We need the lower housing of a single-use extraction cartridge, 500,000 a year. Heights are from the outlet end, all on one axis.

- Outlet: male Luer slip, 3.925 to 3.990 mm at height 0, widening 6%, at least 7.5 mm long, bore under 2.9, chamfer under 0.5.
- Lower filter disc, 9.5 × 0.75, underside at 9.5. It must drain over its whole face.
- Upper disc, 9.7 × 1.0, underside at 21.15. Beads fill the space between. Both discs need about 0.1 mm squeeze.
- Polypropylene cap, closed for good: its plug is 9.4 mm across from 22.15 to 23.35, then 10.45, widening to 10.5 at a flat stop at 27.15. Its skirt, 12.5 mm inside, reaches down to 25.45.

Pressure is 10 bar in use and 25 bar once, which lifts the cap with about 200 N. It meets water, methanol, acetonitrile, dilute acid and alkali at room temperature. Nothing may leach.

The cap is polypropylene and glue could leach, so I mould the body in medical polypropylene and weld the two ultrasonically.

The throat is about 10.05 mm, 0.4 under the plug, so the plug melts in over 1.3 mm of height. That gives 41 mm², or about 5 MPa at 200 N. Above it the mouth clears the plug by 0.15 mm a side and takes flash. Another trap lies below. The rim stops at 27.15.

The bore drafts from 9.4 mm at the lower disc to 9.6 at the upper, which gives each its squeeze. Eight ribs, 0.5 mm wide, lift the lower disc off a dished floor so that it drains between them, from the wall to the outlet.

The floor is 1.3 mm thick at the wall. As a clamped disc at 25 bar it sees 0.75 × 2.5 × 4.7² / 1.3² = 24.5 MPa, under a yield of about 30. A burst test must confirm the corner and the foot of the wall.

The mould parts at 24.3, where the barrel is widest, so no seam crosses the Luer cone.

CAD program (build123d, mm):

```python
"""Body."""

from math import radians, tan
from build123d import *

DRAFT = 0.5  # degrees
CORNER_R, EDGE_R = 0.3, 0.2
LUER_TAPER = 0.06  # on the diameter
LUER_LENGTH = 7.6
TIP_D = 3.96
TIP_CHAMFER = 0.35
OUTLET_END_D, OUTLET_TOP_D = 2.5, 2.7
ROOT_D, ROOT_H, ROOT_R = 5.3, 0.4, 0.6
BARREL_LOW_D, BARREL_TOP_D, BARREL_CORNER_R = 11.5, 12.2, 0.4
BORE_LOW_D = 9.4
FLOOR_AT_OUTLET, FLOOR_AT_WALL = 1.1, 1.3  # dished: it drains, and is thickest where pressure bends it most
RIBS, RIB_W, RIB_H, RIB_FROM_D = 8, 0.5, 0.4, 3.2
BODY_GATE_D = 1.5
BODY_GATE_Z = 24.3
GATE_STUB_H = 0.1
LOWER_FRIT_T = 0.75
UPPER_FRIT_T = 1.0
BED_H = 10.9  # as packed: it is filled a little higher, and the plug pushes the upper frit home
PLUG_L = 5.0
NOSE_H = 0.4
THROAT_STEP, TRAP_H = 0.2, 0.8  # the bore opens to a throat: flash trap under the weld
WELD_BITE, WELD_H = 0.2, 1.3  # the plug as moulded is so much larger than the throat, and melts its way in
MOUTH_GAP = 0.15  # the mouth clears the plug: flash trap over the weld
SLOPE = tan(radians(DRAFT))
SHOULDER_Z = LUER_LENGTH + ROOT_H
SEAT_Z = SHOULDER_Z + FLOOR_AT_OUTLET + RIB_H
BED_Z = SEAT_Z + LOWER_FRIT_T
UPPER_FRIT_Z = BED_Z + BED_H
PLUG_Z = UPPER_FRIT_Z + UPPER_FRIT_T
TRAP_Z = PLUG_Z + NOSE_H
WELD_Z = TRAP_Z + TRAP_H
RIM_Z = PLUG_Z + PLUG_L
LAND_STEP = THROAT_STEP + WELD_BITE
MOUTH_STEP = LAND_STEP + MOUTH_GAP


def bore_r(z):
    """Radius of the body's drafted bore at a height."""
    return BORE_LOW_D / 2 + SLOPE * (z - SEAT_Z)


def off_bore(step, z, zero=0):
    """The (radius, height) point that lies a step outside the bore at height z, in a piece whose origin is at height zero."""
    return bore_r(z) + step, z - zero


def corners(section, *points):
    """The corners of a half section at these (radius, height) points."""
    return [section.vertices().sort_by_distance((r, z, 0))[0] for r, z in points]


tip_end, tip_root = (TIP_D / 2, 0), ((TIP_D + LUER_TAPER * LUER_LENGTH) / 2, LUER_LENGTH)
root, shoulder = (ROOT_D / 2, SHOULDER_Z), (BARREL_LOW_D / 2, SHOULDER_Z)
rim = [(BARREL_TOP_D / 2 - SLOPE * (RIM_Z - BODY_GATE_Z), RIM_Z), off_bore(MOUTH_STEP, RIM_Z)]
floor_corner = off_bore(0, SHOULDER_Z + FLOOR_AT_WALL)
with BuildPart() as body:
    with BuildSketch(Plane.XZ) as section:
        with BuildLine():
            Polyline(tip_end, tip_root, root,  # male Luer cone
                     shoulder, (BARREL_TOP_D / 2, BODY_GATE_Z), *rim,  # barrel, drafted both ways from the parting
                     off_bore(MOUTH_STEP, WELD_Z + WELD_H + WELD_BITE + MOUTH_GAP),  # mouth, and the ramp where the weld starts
                     off_bore(THROAT_STEP, WELD_Z + WELD_H), off_bore(THROAT_STEP, TRAP_Z + THROAT_STEP),  # throat
                     off_bore(0, TRAP_Z), floor_corner,  # bore
                     (OUTLET_TOP_D / 2, SHOULDER_Z + FLOOR_AT_OUTLET), (OUTLET_END_D / 2, 0), close=True)
        make_face()
        chamfer(corners(section, tip_end), TIP_CHAMFER)
        fillet(corners(section, root), ROOT_R)
        fillet(corners(section, shoulder), BARREL_CORNER_R)
        fillet(corners(section, floor_corner), CORNER_R)
        fillet(corners(section, tip_root, *rim), EDGE_R)
    revolve(axis=Axis.Z)
    # Ribs on the floor, running out into the wall
    with BuildSketch(Plane.XY.offset(SEAT_Z)):
        with PolarLocations(RIB_FROM_D / 2, RIBS):
            Rectangle((BORE_LOW_D - RIB_FROM_D) / 2 + RIB_W, RIB_W, align=(Align.MIN, Align.CENTER))
    extrude(amount=-RIB_H, taper=-DRAFT)
    # Stub of the side gate
    with BuildSketch(Plane.YZ.offset(BARREL_TOP_D / 2 + GATE_STUB_H)):
        with Locations((0, BODY_GATE_Z)):
            Circle(BODY_GATE_D / 2)
    extrude(amount=-2 * GATE_STUB_H)

result = body.part
```
